A hand mangle is loaded by a leaf spring hung below a cast cross-beam. This part pushes the spring's crown down from the beam. Heights are measured down from the top face of the beam's boss.

- Runs in a bronze nut, thread Tr18 x 4, from 32 to 60 mm down. The bore above the nut is 19 mm.
- Presses on the flat floor of a cup 10 mm wide and 3 mm deep. At full load that floor is 132 mm down.
- Works over 34 mm of travel, upward from there.
- Carries a hand wheel with a 12 mm bore, 28 mm deep, and a 4 mm cross hole 12 mm above its underside. At full load that underside rests on the boss.
- Thrust: 3.2 kN while being turned, 4.2 kN at rest.
- Must hold its setting without a lock.
- Greased by hand, damp room; 400 a year.

The thread is given, and it settles the locking: a 4 mm pitch on a 16 mm mean diameter climbs at 4.5 degrees, well under the friction angle of about 8.5. At the 13.5 mm core, 4.2 kN makes 29 MPa, so strength is no issue and wear decides the material. I turn it from C45 and induction harden only the tip, which rubs in the cup.

The tip is 9.6 mm in diameter, to turn freely in the 10 mm cup. Its flat end, 8.6 mm inside the chamfer, bears 72 MPa. A cone leads from it to the full thread.

From tip to shoulder it measures 132 mm, so the wheel lands on the boss exactly at full load. Above the shoulder a 12 mm spigot, 24 mm long, enters the wheel, with a 4 mm cross hole for a pin. That hole stays in soft steel, which drills easily but will wear first if the pin works loose.

CAD program (FreeCAD, mm):

```python
"""Pressure screw, its axis on z and its tip down.

z = 0 lies 1 mm above the tip's end, and at full load 131 mm below the top face of the beam's boss.
SCREW_TOP, SPRING_Z and BAND_TOP are heights above the floor, with the screw 24 mm up from full load.
"""

from math import radians, tan
import FreeCAD as App
import Part
from FreeCAD import Vector

RUN = 0.05
SCREW_D = 18
SCREW_PITCH = 4
SCREW_ROOT = 13.5
THREAD_TIP = 1.45
FLANK = 15
SCREW_TOP, SPIGOT_D, SPIGOT_L = 515, 12, 24
TIP_L, PIP_D, PIP_L = 7, 9.6, 1  # the hardened tip turns in the cup on the spring's crown
STAR_HUB = 36
STAR_PIN = 4
STAR_TURN = 250
SPRING_Z = 351
LEAF_T = 5
LEAVES = 6
PACK = LEAVES * LEAF_T
BAND_T = 3
BAND_TOP = SPRING_Z + PACK + BAND_T


def outline(corners):
    """A closed wire in the xz plane from corners (r, z)."""
    points = [Vector(r, 0, z) for r, z in corners]
    return Part.makePolygon(points + points[:1])


def turned(corners):
    """A solid about z from corners (r, z)."""
    return Part.Face(outline(corners)).revolve(Vector(0, 0, 0), Vector(0, 0, 1), 360)


def groove(root, crest, z, turns):
    """A trapezoidal thread's groove of whole turns, starting on +x at height z."""
    wide = THREAD_TIP / 2 + abs(crest - root) * tan(radians(FLANK))
    path = Part.makeLongHelix(SCREW_PITCH, turns * SCREW_PITCH, root, 0)
    path.translate(Vector(0, 0, z))
    profile = outline([(root, z - THREAD_TIP / 2), (crest, z - wide), (crest, z + wide), (root, z + THREAD_TIP / 2)])
    return Part.Wire(path).makePipeShell([profile], True, True)


SCREW_L = SCREW_TOP - BAND_TOP
SCREW_PROFILE = [(0, -PIP_L), (PIP_D / 2 - 0.5, -PIP_L), (PIP_D / 2, 0.5 - PIP_L), (PIP_D / 2, TIP_L - (SCREW_D - PIP_D) / 2),
                 (SCREW_D / 2, TIP_L), (SCREW_D / 2, SCREW_L - 2), (SCREW_D / 2 - 2, SCREW_L), ((SPIGOT_D - RUN) / 2, SCREW_L),
                 ((SPIGOT_D - RUN) / 2, SCREW_L + SPIGOT_L - 1), (SPIGOT_D / 2 - 1, SCREW_L + SPIGOT_L), (0, SCREW_L + SPIGOT_L)]

thread = groove(SCREW_ROOT / 2, SCREW_D / 2 + 0.3, 0, SCREW_L // SCREW_PITCH + 1)
pin_hole = Part.makeCylinder(
    STAR_PIN / 2, STAR_HUB, Vector(-STAR_HUB / 2, 0, SCREW_L + SPIGOT_L / 2), Vector(1, 0, 0)
).rotated(Vector(0, 0, 0), Vector(0, 0, 1), STAR_TURN + 45)

result = turned(SCREW_PROFILE).cut(thread).cut(pin_hole).removeSplitter()
Part.show(result)
```
